A quadcopter's control antenna is a T whose crossbar must hang level under the tail, square to the flight direction. The crossbar has a sleeve 36 mm long and 4.2 mm across, and its cable leaves the middle, aft and upwards, to pass behind the deck. With the centre between the motors at ground level as datum, y forward and z up, the deck's underside is at z 20 and its rear edge at y -79 mm. Two M3 screws enter it from below at (±10.5, -74.5); they can clamp up to 2.5 mm more. The antenna should sit at least 3 mm below the deck and 10 mm above the ground, and must snap out in a crash rather than tear its cable. It weighs 1.5 g. The kit maker builds 400 craft a year.

The two deck screws are already there, so the clip is a flat strap under them, 2 mm thick and 7 mm wide, with 3.4 mm holes. I print it in PA12, which is springy enough for small jaws and needs no mould for 400 a year.

Two jaws hang from the strap, 22 mm apart and each 5 mm wide. They grip the sleeve near its ends, which keeps the crossbar level, and leave 17 mm free between them for the cable.

The jaws' centre is at y -80.6 and z 14. That is just behind the deck's edge, so the cable can turn up past it, and it leaves 3.9 mm between sleeve and deck.

Each jaw is a ring 1.1 mm thick with a 4.1 mm bore, so it stays slightly sprung on the 4.2 mm sleeve and doesn't rattle. Its mouth faces down and is 3.5 mm wide, with a flared entry. The antenna pushes in from below by hand, and a snag pulls it out the same way.

CAD program (build123d, mm):

```python
"""Antenna clip."""

from build123d import *

ARM_Z = 15
ARM_T = 5
DECK_Z = ARM_Z + ARM_T
M3_HOLE = 3.2
POST_X, POST_Y = 13.5, 26
TAIL_POST_X, TAIL_POST_Y = 10.5, -74.5
CORNERS = [(1, -1), (1, 1), (-1, -1), (-1, 1)]  # motors 1 to 4
NIP = 0.1
FINGER_T = 1.1
TEE_Y = -80.6
TEE_Z = 14
TEE_SLEEVE_D = 4.2
CLIP_T, CLIP_X, CLIP_W, CLIP_D, CLIP_MOUTH, CLIP_NECK = 2, 11, 5, 7, 3.5, 2.6


def outline(corners):
    """A face through corners (x, y, radius)."""
    if sum(a[0] * b[1] - a[1] * b[0] for a, b in zip(corners, corners[1:] + corners[:1])) < 0:
        corners = corners[::-1]
    with BuildSketch() as face:
        Polygon(*[c[:2] for c in corners], align=None)
        for x, y, radius in corners:
            if radius:
                fillet(face.vertices().sort_by_distance((x, y, 0))[0], radius)
    return face.sketch


def about_y(half):
    return outline(half + [(-x, y, r) for x, y, r in reversed(half)])


def pair(x, y):
    return [(x, y), (-x, y)]


def four(x, y):
    return [(sx * x, sy * y) for sx, sy in CORNERS]


POSTS = four(POST_X, POST_Y) + pair(TAIL_POST_X, TAIL_POST_Y)

bore = (TEE_SLEEVE_D - NIP) / 2  # the jaws stay sprung on the antenna's sleeve
with BuildPart() as clip:
    with BuildSketch(Plane.XY.offset(DECK_Z)):
        with Locations((0, TAIL_POST_Y)):
            SlotCenterToCenter(2 * TAIL_POST_X, CLIP_D)
        with Locations(*pair(CLIP_X, TAIL_POST_Y)):
            Rectangle(CLIP_W, TAIL_POST_Y - TEE_Y + CLIP_NECK / 2, align=(Align.CENTER, Align.MAX))
        with Locations(*POSTS[4:]):
            Circle(M3_HOLE / 2 + 0.1, mode=Mode.SUBTRACT)
    extrude(amount=-CLIP_T)
    with BuildSketch(Plane.YZ, mode=Mode.PRIVATE) as jaw:
        with Locations((TEE_Y, TEE_Z)):
            Rectangle(CLIP_NECK, DECK_Z - TEE_Z, align=(Align.CENTER, Align.MIN))
            Circle(bore + FINGER_T)
            Circle(bore, mode=Mode.SUBTRACT)
            add(about_y([(CLIP_MOUTH / 2, 0, 0), (CLIP_MOUTH / 2, -1.7, 0), (CLIP_MOUTH / 2 + 1, -CLIP_D / 2, 0)]), mode=Mode.SUBTRACT)
    for x in (-CLIP_X, CLIP_X):
        extrude(Pos(X=x) * jaw.sketch, CLIP_W / 2, both=True)

result = clip.part
```
